We need the upright cross frame behind the nose of a driverless sweeper, 60 a year. Sizes are from the centre line and the road.

It stands on two rails, 281 to 341 mm out, tops at 365. Side frames meet its rear face 341 to 345 out, up to 850. A battery 520 wide, top at 625, must slide through it. Shelves join it at 686 in front and 711 behind, and a lidar plate 300 wide in front at 985. Cables cross between 730 and 860, up to 328 out. Four brackets for the nose bolt on near its edges at 520 and 700, each with two M6 bolts. The skin's inside is about 395 out at the sides and 1,025 up in the middle.

Two arms, 315 to 325 out and 606 to 686 up, carry actuators that can push 1,500 N, 160 mm ahead of it. It is outdoors and wet.

Everything joins this frame at right angles, so a single flat plate does the job: 5 mm S235, cut by laser, welded in and powder coated. A frame of bent tube would need a bracket for every shelf.

The lower opening is 536 mm wide and reaches 645, which leaves the battery 8 mm a side and 20 mm above. The legs are 77 mm wide at the foot and cover the full width of the rails. Above the opening a 77 mm band, from 645 to 722, takes both shelves. The window over it is 660 mm wide and passes the cables. The bar across the top, about 49 mm deep in the middle, takes the lidar plate.

A 5 mm plate is weak against forward bending. The actuator arms, though, stand only 16 mm inboard of the side frames, so their load crosses a short strip of plate before it reaches an edge-on sheet. The outline stays within 386 mm of the centre, clear of the skin.

CAD program (CadQuery, mm):

```python
"""Hoop: the cross frame, drawn flat. x runs from the centre line and y up from the road; the rear face is z = 0, and z runs forward.

The skin and the brackets are worked out in the vehicle's own axes: x to its left, y to the rear from the front axle, z up from the road.
"""

import math
import cadquery as cq

BODY_HALF, BODY_TOP, BODY_WAIST, BODY_KEEL = 410, 1046, 500, 325
BODY_FRONT, BODY_WIDEST, BODY_REAR = -536, 380, 1200
FACE_LEAN, ROOF_FALL = 132, 55
SIDE_FULL, ROOF_FULL, KEEL_FULL, FRONT_FULL, REAR_FULL = (0.25, 6.5), (0.05, 9), (0.1, 6), (0.33, 5.5), (0.33, 17)
LARGE_WALL = 4.5
FLOOR_Z, FLOOR_T = 321, 4
DECK_Z = FLOOR_Z + FLOOR_T
SIDE_X = 341
RAIL_H = 40
RAIL_TOP = DECK_Z + RAIL_H
HOOP_Y, HOOP_T = -115, 5
HOOP = [(268, RAIL_TOP), (345, RAIL_TOP), (345, 385), (386, 440, 60), (386, 830, 400), (350, 985, 130), (0, 1024, 1500), (-350, 985, 130), (-386, 830, 400), (-386, 440, 60), (-345, 385), (-345, RAIL_TOP), (-268, RAIL_TOP), (-268, 645, 10), (268, 645, 10)]
HOOP_WINDOW = [(-330, 722, 15), (330, 722, 15), (330, 920, 50), (260, 966, 50), (-260, 966, 50), (-330, 920, 50)]
NOSE_BRACKETS = (520, 700)
NOSE_BRACKET_LEAN = 4
BRACKET_T = 3
BRACKET_WIDTH = 44
BRACKET_TAB = 26
NOSE_LEG = 46
BRACKET_HOLE = (14, 11)
BOND = 0.1
CLEAR = {3: 3.4, 4: 4.5, 5: 5.5, 6: 6.6, 8: 9, 10: 11, 12: 13.5, 16: 16.5, 20: 21}
SIDES = {1: "Left", -1: "Right"}
FRONT = (0, -1, 0)


def rounded(corners, thickness):
    """The plate inside an outline; a corner that names no radius stays sharp."""
    plate = cq.Workplane("XY").polyline([c[:2] for c in corners]).close().extrude(thickness)
    for x, y, radius in [c for c in corners if len(c) > 2]:
        plate = plate.edges(cq.selectors.NearestToPointSelector((x, y, thickness / 2))).fillet(radius)
    return plate


def fullness(t, crown, power):
    return crown * t * t + (1 - crown) * t**power


def body_level(x, y, z):
    """0 in the middle of the body, 1 on its skin."""
    aft = max(y - BODY_WIDEST, 0) / (BODY_REAR - BODY_WIDEST)
    up = max(z - BODY_WAIST, 0) / (BODY_TOP - ROOF_FALL * aft**2 - BODY_WAIST)
    down = max(BODY_WAIST - z, 0) / (BODY_WAIST - BODY_KEEL)
    fore = max(BODY_WIDEST - y, 0) / (BODY_WIDEST - BODY_FRONT - FACE_LEAN * min(up, 1.3) ** 2)
    return fullness(abs(x) / BODY_HALF, *SIDE_FULL) + fullness(up, *ROOF_FULL) + fullness(down, *KEEL_FULL) + fullness(fore, *FRONT_FULL) + fullness(aft, *REAR_FULL)


def outward(point, level=body_level):
    x, y, z = point
    slope = (level(x + 0.01, y, z) - level(x - 0.01, y, z), level(x, y + 0.01, z) - level(x, y - 0.01, z), level(x, y, z + 0.01) - level(x, y, z - 0.01))
    return [s / (math.hypot(*slope) or 1) for s in slope]


def on_skin(start, way, depth=0, level=body_level):
    """Where a line from inside the body meets the skin, or the face that lies so deep under it."""
    near, far = 0, 1000
    for _ in range(24):
        run = (near + far) / 2
        point = [s + run * w for s, w in zip(start, way)]
        probe = [p + depth * n for p, n in zip(point, outward(point, level))] if depth else point
        near, far = (run, far) if level(*probe) < 1 else (near, run)
    return point


def bracket_place(start, way, face, lean):
    """Where a bracket stands whose leg lies on a plate that faces so, and whose tab is bonded to the skin."""
    normal, face = cq.Vector(*outward(on_skin(start, way))), cq.Vector(*face)
    up = (normal - face * normal.dot(face)).normalized()
    plane = cq.Plane(start, face, face.cross(up))
    corners = [plane.toWorldCoords((u, -u * math.tan(math.radians(lean)), w * BRACKET_WIDTH / 2)).toTuple() for u in (2 * BRACKET_T, BRACKET_TAB + 2) for w in (-1, 1)]
    reach = min(math.dist(on_skin(c, up.toTuple(), LARGE_WALL + BOND / 2), c) for c in corners)
    return cq.Plane(plane.toWorldCoords((0, reach, 0)), face, face.cross(up))


def bracket_screws(places, leg):
    return [place.toWorldCoords((BRACKET_T, BRACKET_HOLE[0] - leg, w * BRACKET_HOLE[1])) for place in places for w in (-1, 1)]


NOSE_BRACKET_SPOTS = [bracket_place((side * SIDE_X, HOOP_Y - HOOP_T, z), (side, 0, 0), FRONT, NOSE_BRACKET_LEAN) for side in SIDES for z in NOSE_BRACKETS]

holes = (
    cq.Workplane("XY")
    .pushPoints([(screw.x, screw.z) for screw in bracket_screws(NOSE_BRACKET_SPOTS, NOSE_LEG)])
    .circle(CLEAR[6] / 2)
    .extrude(HOOP_T)
)

result = rounded(HOOP, HOOP_T).cut(rounded(HOOP_WINDOW, HOOP_T)).cut(holes)
```
